- Work table of a screw-driving robot: it carries exchangeable fixtures with up to 8 kg on them.
- Datum: its centre, on the underside; y is the direction of travel.
- Below: a saddle with two seats, x 60 to 70 on each side, 88 long. M5 threads at x ±65, y ±20; 5 mm dowels at x ±65, y 0, standing 6 high.
- A fixed cover between the seats lies 2 mm lower.
- Above: a fixture with M5 screws at (-38, 36) and (38, -2.5), a 5 mm dowel at (38, 36) and a 6 mm one at (-38, -2.5).
- Users will want to bolt on fixtures of their own.
- A neighbouring unit stands at x 102, or at x -102 for the machine's other table.
- Fault load: 157 N down at y 191, besides the weight.
- Production: 600 a year.

The plate bridges 120 mm between the saddle's seats. At 10 mm thick and 140 long, 235 N in the middle bends it about 0.01 mm. The fault load tips it over the saddle's edge at y 44; the screws farthest from that edge see only about 160 N each.

A width of 180 mm gives room for threads outside the saddle and leaves 12 mm to the neighbouring unit. Thirteen further M5 threads, mostly 40 mm apart, take users' own fixtures. Nine of them, and the fixture's own two, lie over the fixed cover: in a thread that went right through, a screw that enters the table by more than 12 mm would catch on it. So all fifteen holes are drilled through but tapped only 8.5 mm deep, and a longer screw jams at the thread's end, short of the cover. The fixture's own screws enter by 8 mm. The manual must limit users' screws to 8 mm in the table too, since a screw that jams doesn't clamp its fixture.

The saddle's screws sit in counterbores 5.5 mm deep, so a fixture lies flat over them. The fixture's dowels are pressed into reamed holes here; their two sizes stop it from going on the wrong way round. The saddle's dowels enter free holes with lead-ins underneath, so the table drops on easily.

It is milled from 6061 plate and faced on both sides. The threads and the four dowel holes are masked when it is anodised: a coat 0.01 mm thick would take about half of the 0.02 mm play that the saddle's dowels have.

CAD program (FreeCAD, mm):

```python
"""Table."""

import FreeCAD as App
import Part
from FreeCAD import Vector

DOWN = Vector(0, 0, -1)
UP = Vector(0, 0, 1)
SIDES = (-1, 1)
PITCH = {2: 0.4, 3: 0.5, 4: 0.7, 5: 0.8, 6: 1, 8: 1.25}
CORE = {3: 2.5, 4: 3.3, 5: 4.2, 6: 5, 8: 6.8}
CLEAR = {2: 2.4, 3: 3.4, 4: 4.5, 5: 5.5, 6: 6.6, 8: 9}
SEAT = {3: 6, 4: 7.5, 5: 9.5, 6: 11}
LEAD_IN = 0.5
PIN_D = 5
PIN_TIGHT = 0.02
PIN_FREE = 0.03
TABLE = (180, 140, 10)
TABLE_THREAD = 8.5  # the drill comes out below, the thread doesn't: a long screw jams before it reaches the fixed cover
TABLE_SCREWS = [(s * 65, t * 20) for s in SIDES for t in SIDES]
TABLE_PINS = [(x, 0) for x, y in TABLE_SCREWS if y > 0]
FIXTURE_Y = 37.5
FIXTURE_SCREWS = [(-38, -1.5), (38, -40)]
FIXTURE_DOWELS = {5: (38, -1.5), 6: (-38, -40)}


def drilled(shape, points, way, d, depth):
    """Cuts a plain hole at each point of a face that looks the given way."""
    return shape.cut([Part.makeCylinder(d / 2, depth, p, way * -1) for p in points])


def counterbored(shape, points, way, m, depth, seat):
    shape = drilled(shape, points, way, CLEAR[m], depth)
    return drilled(shape, points, way, SEAT[m], seat)


def tapped(shape, points, way, m, thread):
    """A blind thread is drilled three pitches deeper."""
    shape = drilled(shape, points, way, CORE[m], thread + 3 * PITCH[m])
    return drilled(shape, points, way, m, thread)


def chamfered(shape, points, way, d, size):
    """A lead-in on a hole that is there already."""
    return shape.cut([Part.makeCone(d / 2 + size, d / 2 - 0.1, size + 0.1, p, way * -1) for p in points])


def bored(shape, points, way, d, depth):
    """A reamed or bored seat with a lead-in."""
    shape = drilled(shape, points, way, d, depth)
    return chamfered(shape, points, way, d, LEAD_IN)


def level(points, z):
    return [Vector(x, y, z) for x, y in points]


def shifted(points, du, dv):
    return [(u + du, v + dv) for u, v in points]


table = Part.makeBox(*TABLE, Vector(-TABLE[0] / 2, -TABLE[1] / 2, 0))
table = counterbored(table, level(TABLE_SCREWS, TABLE[2]), UP, 5, TABLE[2], 5.5)
spare = [(40 * i, 55 * t) for i in range(-2, 3) for t in SIDES] + [(40 * i, 18) for i in (-1, 0, 1)]
table = tapped(table, level(spare, TABLE[2]), UP, 5, TABLE_THREAD)  # for other fixtures
table = tapped(table, level(shifted(FIXTURE_SCREWS, 0, FIXTURE_Y), TABLE[2]), UP, 5, TABLE_THREAD)
for d, (x, y) in FIXTURE_DOWELS.items():
    table = bored(table, [Vector(x, y + FIXTURE_Y, TABLE[2])], UP, d - PIN_TIGHT, TABLE[2])
table = bored(table, level(TABLE_PINS, TABLE[2]), UP, PIN_D + PIN_FREE, TABLE[2])
table = chamfered(table, level(TABLE_PINS, 0), DOWN, PIN_D, LEAD_IN)

result = table
Part.show(result)
```
